- Covers the opening through which a user reaches the main fuse of an outdoor electric carrier.
- Datum: middle of the opening's rear edge, on the deck's top. The opening is 290 wide and runs forward to y 320.
- M8 threads for its screws are in the deck and frame at x ±161, y -18 and y 372; they may be a millimetre out. The screws' heads are 14 mm across.
- It seats on a 2 mm washer, 20 mm across, at each screw. A foam seal round the opening is squeezed to the same height.
- The deck's joint is at y -59 and its front edge at y 390.
- Load: its share of 300 kg spread over 1.5 m², about 0.3 kN. Rain and splashes from above.
- One person takes it off with a hex key. 120 a year.

A flat plate on top of the deck needs no recess and no bending. I make it 356 x 424 mm, laser-cut from 3 mm S235 and painted, 3.6 kg. It overlaps the opening by 33 mm at the sides, 38 at the rear and 66 at the front, which leaves a broad band for the seal and keeps all four washers under the plate.

The front screws lie far from the opening, because their threads are in the frame there; the plate simply runs on to them and stops 4 mm short of the deck's edge. The 10 mm holes let M8 screws find threads that are a millimetre out.

The price of this simplicity is a step: with the washers, the top stands 5 mm above the deck.

The part in build123d (millimetres):

```python
"""Hatch. y is measured from the deck's rear edge, 1110 behind the opening's rear edge; z from the plate's underside, 2 above the deck's top."""

from build123d import *

SIDES = (-1, 1)
THIN = 3
DECK_L = 1500
DECK_CORNER = 5
TUBE = 30
RIM_INSET = 3
RIM_Y = RIM_INSET + TUBE / 2
HATCH_W, HATCH_YS, HATCH_SCREW_X, HATCH_SCREW_Y = 356, (1072, 1496), 161, 1092
DECK_HOLE = 10  # wide, for the welded frame's scatter
HATCH_SCREWS = [(s * HATCH_SCREW_X, y) for y in (HATCH_SCREW_Y, DECK_L - RIM_Y) for s in SIDES]


def holes(places, d):
    """Round holes in the sketch in hand."""
    with Locations(*places):
        Circle(d / 2, mode=Mode.SUBTRACT)


with BuildPart() as hatch:
    with BuildSketch():
        with Locations((0, sum(HATCH_YS) / 2)):
            RectangleRounded(HATCH_W, HATCH_YS[1] - HATCH_YS[0], DECK_CORNER)
        holes(HATCH_SCREWS, DECK_HOLE)
    extrude(amount=THIN)

result = hatch.part
```
